- Corner upright at the operator's end of a control cabinet that carries a robot arm; one left, one right.
- It stands on a floor beam and carries a top rail, both of 80 mm square tube. The gap between them is 888 mm.
- A removable end hatch lies against its rear face. Three M4 screws enter that face 101, 471 and 641 mm above the post's foot, 22 mm from its centreline towards the middle of the cabinet.
- Load: up to 4 kN along the post, either way, when the arm stops hard.
- Dry indoor use.
- 400 a year.

The load is small: on a section of about 1,175 mm² 4 kN makes only 3.4 MPa. What sets the size is the neighbours. An 80 x 80 mm tube is as wide as the beam and the rail, so the side skins lie flat on all three.

I saw S235 tube square to 888 mm. The 4 mm wall gives an M4 thread nearly six turns, enough for a hatch screw without inserts.

Left and right posts need their threads on opposite sides of the centreline. I drew all six in every post, at ±22 mm, so there is one part and no wrong hand; three stay unused. They are drilled and tapped after the frame is welded, because welding would pull them out of line with the hatch. Until then both posts are the same plain tube, so the spare three gain nothing: make only the three on the side towards the middle of the cabinet.

CAD program (CadQuery, mm):

```python
"""Rear post. z = 0 is the ground, 180 below the post's foot; the rear face, with the threads, points to +y."""

import cadquery as cq

DECK = 1168  # top of the deck plate
PLATE = 20
HALF = 245
SKIN = 2
ROOF = DECK - PLATE + SKIN
FLOOR = 180
TUBE = 80
TUBE_WALL = 4
FRAME_Y, RAIL_Z = HALF - SKIN - TUBE / 2, ROOF - SKIN - TUBE / 2
HATCH_Z = 651
HATCH_BOLTS = [(x, z) for x in (-181, 181) for z in (HATCH_Z - 370, HATCH_Z, HATCH_Z + 170)]


def block(w, h, z0, z1, r):
    return cq.Workplane("XY", origin=(0, 0, z0)).rect(w, h).extrude(z1 - z0).edges("|Z").fillet(r)


def box_tube(w, wall, z0, z1):
    bore = block(w - 2 * wall, w - 2 * wall, z0, z1, r=wall)
    return block(w, w, z0, z1, r=2 * wall).cut(bore)


def tube_face(w):
    """The +y face of a tube that lies along z: its x is the tube's z."""
    return cq.Plane(origin=(0, w / 2, 0), xDir=(0, 0, 1), normal=(0, 1, 0))


def make_front_post():
    return box_tube(TUBE, TUBE_WALL, FLOOR, RAIL_Z - TUBE / 2)


POST_HOLES = [(z, s * (FRAME_Y - x)) for x, z in HATCH_BOLTS if x > 0 for s in (1, -1)]

holes = cq.Workplane(tube_face(TUBE)).pushPoints(POST_HOLES).circle(4 / 2).extrude(-TUBE_WALL)
post = make_front_post().cut(holes)

result = post
```
